- Keeps the flat lower skin of a drone's outer wing from buckling, in the bay outboard of the servo.
- Yearly need: 120, two for each aircraft.
- Datum: x outboard from the aircraft's centreline, y aft from its nose.
- Line of the piece: y 996. The skin's other supports are a web with its rear face at y 960 and a rear spar at y 1,036.
- Inner neighbour: a rib 3 mm thick, centred on x 1,083.1, which can be notched. Inboard of it is an opening that must stay free.
- Outer neighbour: a rib whose face is at x 1,229.
- The skin is polycarbonate, 1.2 mm thick and flat here. The aircraft stands upright on the ground, so the sun reaches this side too and puts 4.3 MPa into the skin.

The bare bay is 76 mm wide and would buckle at about 2.2 MPa, well under the sun's 4.3. One batten at y 996 cuts it to 38.5 mm at most, and the limit rises to about 8.5 MPa.

Since the skin is flat, the batten is a plain rectangle: 146 mm long, 7 mm high and 3 mm thick, laser-cut from plywood and set on edge. It has no left or right, and no top or bottom to mix up.

The length comes from its two ribs. It starts at x 1,082.8, inside the thickness of the inner rib, so that rib's notch holds it upright while the paste sets and nothing reaches into the opening. It ends at x 1,228.8, 0.2 mm short of the outer rib.

The model, in build123d:

```python
"""Outer batten, drawn lying flat: x runs outboard from its inner end, y is its height and z its thickness, both about the middle."""

import functools
from build123d import *

RIB_T = 3
STRINGER_H = 7
BATTENS = {"Long": (410, (281, 866), (281, 958)), "Middle": (256, (281, 996), (826.2, 916)), "Root": (216, (281, 916)), "Nacelle": (100, (614, 996)),
           "Joint": (180, (826.2, 996)), "Outer": (146, (1082.8, 996))}  # length, and the inner end of each


def plate(outline, thickness):
    with BuildPart() as cut:
        extrude(outline, amount=thickness / 2, both=True)
    return cut.part


@functools.cache
def batten(name):
    with BuildSketch() as outline:
        Rectangle(BATTENS[name][0], STRINGER_H, align=(Align.MIN, Align.CENTER))
    return plate(outline.sketch, RIB_T)


result = batten('Outer')
```
